A fitter takes this cover off a power regulator to connect cables and change fuses, then puts it back. It rests on two lips, one at each end of the housing, whose outer faces are 230 apart. Measure heights from the top of those lips.

Each lip has two M4 threads, at 98 either side of the middle and 106.5 from the centre line. The housing's side walls are 297.6 apart inside and stop 3.5 below the lips, so the cover has to close that gap as well. The walls meet the end face in folded corners with a 1.2 inside radius. Just inside the walls, the tabs of the end panel begin 11.5 below the lips. The cover stands in dry cabinet air and carries no load beyond handling. It lies over live parts at 415 V, so it must be earthed: a lead from inside the housing pushes onto a 6.3 x 0.8 tab under the cover, whose foot sits on the centre line, 110 to the left of the middle. The fitter pulls the lead off to lay the cover aside. 1,000 a year.

The gap above the side walls sets the shape: a flat sheet with an edge turned down at left and right. It is 1.5 mm mild steel, laser cut, folded and powder coated, which suits a cover with two plain bends. The earth tab is a bought part that the program leaves out. It is spot-welded to the underside before coating, and its blade is masked so that it stays bare.

The turned edges go inside the walls. They are 295.6 apart outside, so each has 1 mm of play and drops in easily. They reach 8.5 below the lips. That overlaps the walls by 5 and stays 3 above the tabs. A 10 mm edge is also long enough to fold over an ordinary die.

From 0.8 above the wall tops downwards, the edges are cut back 4 mm at each end, so that they clear the housing's folded corners whichever way round the lid lies. Higher up they run the full 230.

The four holes are 5 mm for M4 screws. The extra play takes up errors between two lips that belong to separate panels.

The part in build123d (millimetres):

```python
"""Lid. Z = 0 is its upper face, 1.5 above the top of the lips."""

from build123d import *

FIN_PITCH, FIN_GAPS = 9.9, 29
SINK_W = FIN_PITCH * (FIN_GAPS + 1)
T, R = 1.5, 1.2
BEND = R + T
DEPTH = 230
HALF_D = DEPTH / 2
SKIRT_H, SKIRT_L, LID_PLAY, LID_HOLE = 10, 222, 0.7, 5
LID_SCREW_X, LID_SCREW_Y = 98, 106.5
LID_SCREWS = [(x, y) for y in (-LID_SCREW_Y, LID_SCREW_Y) for x in (-LID_SCREW_X, LID_SCREW_X)]
DOWN = (Align.CENTER, Align.CENTER, Align.MAX)


def fold(corner, along, across):
    """Section of sheet bent square: its outer corner, and the signed length of each leg."""
    tx, ty = T * along / abs(along), T * across / abs(across)
    with BuildSketch(mode=Mode.PRIVATE) as section:
        with BuildLine():
            FilletPolyline((along, 0), (0, 0), (0, across), radius=BEND)
            FilletPolyline((along, ty), (tx, ty), (tx, across), radius=R)
            Line((along, 0), (along, ty))
            Line((0, across), (tx, across))
        make_face()
    return Pos(*corner) * section.sketch


edge = SINK_W / 2 - LID_PLAY
with BuildPart() as lid:
    with BuildSketch(Plane.XZ):
        add(fold((edge, 0), -edge, -SKIRT_H))
    extrude(amount=HALF_D, both=True)
    # The skirt drops inside the case, and is cut back to clear its corners
    with Locations((edge, -HALF_D, -BEND - T), (edge, HALF_D, -BEND - T)):
        Box(2 * BEND, DEPTH - SKIRT_L, SKIRT_H, align=DOWN, mode=Mode.SUBTRACT)
    mirror(about=Plane.YZ)
    with Locations(*LID_SCREWS):
        Hole(LID_HOLE / 2)

result = lid.part
```
